- Needed: 200 a year, for the front of a laboratory coater. The panel carries the instruments and closes a recess in the cabinet.
- Datum: middle of the opening, seen from the front; right and up are positive, mm.
- Opening 340 × 140, corner radius 2.5. A flat seat behind it has M4 threads at (±164, ±45).
- Two meters, centres (-99.5, 36) and (8, 36): visible dial 60 × 30.5, M2.5 studs 33 to each side.
- Display at (-99.5, -11.5), 41.5 × 12.5 to be seen.
- Eight key caps, 6 across, round (-99.5, -35.5): four columns 12.8 apart, two rows 15.2 apart.
- Knob shaft, 6 across, at (8, -27). It is carried elsewhere and mustn't touch.
- Power switch at (129, -41): 22 mm type to IEC 60947-5-1, with its locating lug upward.
- Welded to the back afterwards, and not in this model: four M3 studs at (-99.5 ± 29, -28 ± 22) for the board of display and keys, and an M4 stud at (90, 18) for the earth lead, since the switch carries 110 V mains.
- Finger loads only; indoor air.

This is a flat plate with many openings, so I laser cut it from 1.5 mm DC01 and leave out bends: the seat behind supports its edges. At 339 × 139 mm it has 0.5 mm of air all round in the opening, and its 2 mm corners clear the frame's.

The four screw holes are 5 mm for M4, so the panel can be centred before it is tightened. Meter windows and display opening are cut to the visible sizes, with 2.9 mm holes for the meters' studs.

The keys get 7 mm holes, 0.5 mm clear round each cap, so that a slightly shifted board doesn't make them stick. The knob's hole is 9 mm. The shaft then runs free even if the panel sits 1.5 mm off its axis. The switch hole is 22.3 mm, and a 3.2 mm notch above it keeps the switch from turning with its handle.

The model, in CadQuery:

```python
"""Front panel. Places are heights above the bench; PANEL_Z, the height of the opening's middle, is taken off them, so the model's origin is the brief's datum."""

import cadquery as cq

WIDTH = 360
HEIGHT = 170
FOOT_H = 12
SHEET = 1.5
FRAME = 10
SILL_H = 20
SETTING_PLAY = 0.5
OPENING_W, OPENING_H = WIDTH - 2 * FRAME, HEIGHT - FRAME - SILL_H
PANEL_W, PANEL_H, PANEL_Z = OPENING_W - 1, OPENING_H - 1, FOOT_H + SILL_H + OPENING_H / 2
PANEL_SCREW_PITCH = (328, 90)
VACUUM_METER_AT, CURRENT_METER_AT = (-99.5, 138), (8, 138)
WINDOW_W = 60
WINDOW_H = 30.5
METER_STUDS = 66
DISPLAY_AT = (VACUUM_METER_AT[0], 90.5)
DISPLAY_WINDOW = (41.5, 12.5)
KEYS_AT = (VACUUM_METER_AT[0], 66.5)
KEY_PITCH = (12.8, 15.2)
KEY_HOLE = 7
KNOB_AT = (CURRENT_METER_AT[0], 75)
POWER_AT = (129, 61)
POWER_HOLE = 22.3
KNOB_HOLE = 9  # the shaft runs in the variable transformer alone; the panel may stand 1.5 off it
CLEAR = {2.5: 2.9, 3: 3.4, 4: 4.5, 5: 5.5}


def grid(at, pitch):
    return [(at[0] + i * pitch[0] / 2, at[1] + j * pitch[1] / 2) for i in (-1, 1) for j in (-1, 1)]


PANEL_HOLES = grid((0, PANEL_Z), PANEL_SCREW_PITCH)
KEYS = [(KEYS_AT[0] + (column - 1.5) * KEY_PITCH[0], KEYS_AT[1] + row * KEY_PITCH[1] / 2) for column in range(4) for row in (1, -1)]
METERS = [VACUUM_METER_AT, CURRENT_METER_AT]
STUDS = [(x + side * METER_STUDS / 2, y) for x, y in METERS for side in (-1, 1)]

panel = (
    cq.Workplane("XY")
    .rect(PANEL_W, PANEL_H)
    .extrude(SHEET)
    .edges("|Z")
    .fillet(2)
)

panel = (
    panel.copyWorkplane(cq.Workplane("XY", origin=(0, -PANEL_Z, 0)))
    .pushPoints(PANEL_HOLES)
    .circle((CLEAR[4] + SETTING_PLAY) / 2)
    .cutThruAll()
    .pushPoints(METERS)
    .rect(WINDOW_W, WINDOW_H)
    .cutThruAll()
    .pushPoints(STUDS)
    .circle(CLEAR[2.5] / 2)
    .cutThruAll()
    .pushPoints([DISPLAY_AT])
    .rect(*DISPLAY_WINDOW)
    .cutThruAll()
    .pushPoints(KEYS)
    .circle(KEY_HOLE / 2)
    .cutThruAll()
    .pushPoints([KNOB_AT])
    .circle(KNOB_HOLE / 2)
    .cutThruAll()
    # 22 mm control hole with its notch, IEC 60947-5-1
    .pushPoints([POWER_AT])
    .circle(POWER_HOLE / 2)
    .cutThruAll()
    .pushPoints([(POWER_AT[0], POWER_AT[1] + 13 / 2)])
    .rect(3.2, 13)
    .cutThruAll()
)

result = panel
```
